Low on the front of a reception robot, a fisheye camera looks out of a recess in the painted shell. A dark surround should make the lens inconspicuous and hide the hole behind it.

Measured from the lens axis on the recess's flat floor:
- The floor starts 19 mm below the axis, where it is 68 mm wide with 12 mm corners. It widens evenly to about 110 mm at 25 mm above the axis, where the shell ends.
- The shell's hole is 14 mm across.
- The lens barrel is 12 mm across, and its tip stands 3 mm in front of the floor.
- Nothing may stand ahead of the tip close to the lens, because the camera sees almost sideways.
- Indoor use, wiped with mild cleaners; no load.
- Yearly need: 2,000.

This is a flat pane with one hole, so I cut it by laser from opaque black acrylic sheet. A mould would gain nothing, and the laser leaves a clean edge. The camera looks through the hole, so the sheet itself need not be clear. Opaque black hides the glue and the rim of the shell's hole; a smoked tint would let both show against the silver paint.

The lens tip stands 3 mm off the floor. A 2 mm pane keeps its face 1 mm behind the tip, out of the camera's sideways view. The hole is 13 mm, which leaves 0.5 mm round the barrel and covers the edge of the 14 mm hole behind.

The outline follows the recess as a trapezoid: 66 mm wide at the bottom, 94 mm at the top and 36 mm high. It keeps a border of 2 to 5 mm to the recess's sides, so it drops in without fitting and leaves room for glue to be wiped off. The lower corners have a 10 mm radius, the upper ones 3 mm.

The part in FreeCAD (millimetres):

```python
"""Base window."""

import FreeCAD as App
import Part
from FreeCAD import Vector

WINDOW_Z = 140
PANE = 2
WINDOW_PANE = [(33, 124, 10), (47, 160, 3)]


def both(half):
    """A whole outline from its right half."""
    return [*half, *((-c[0], *c[1:]) for c in reversed(half) if c[0])]


corners = both([(x, z - WINDOW_Z, r) for x, z, r in WINDOW_PANE])
points = [Vector(x, y, 0) for x, y, r in corners]
pane = Part.Face(Part.makePolygon(points + points[:1])).extrude(Vector(0, 0, PANE))

# Round the upright edges, each pair with its own radius
for x, z, r in WINDOW_PANE:
    edges = [
        e for e in pane.Edges
        if abs(abs(e.CenterOfMass.x) - x) < 1e-4 and abs(e.CenterOfMass.y - (z - WINDOW_Z)) < 1e-4
    ]
    pane = pane.makeFillet(r, edges)

pane = pane.cut(Part.makeCylinder(6.5, PANE + 2, Vector(0, 0, -1)))

result = pane
Part.show(result)
```
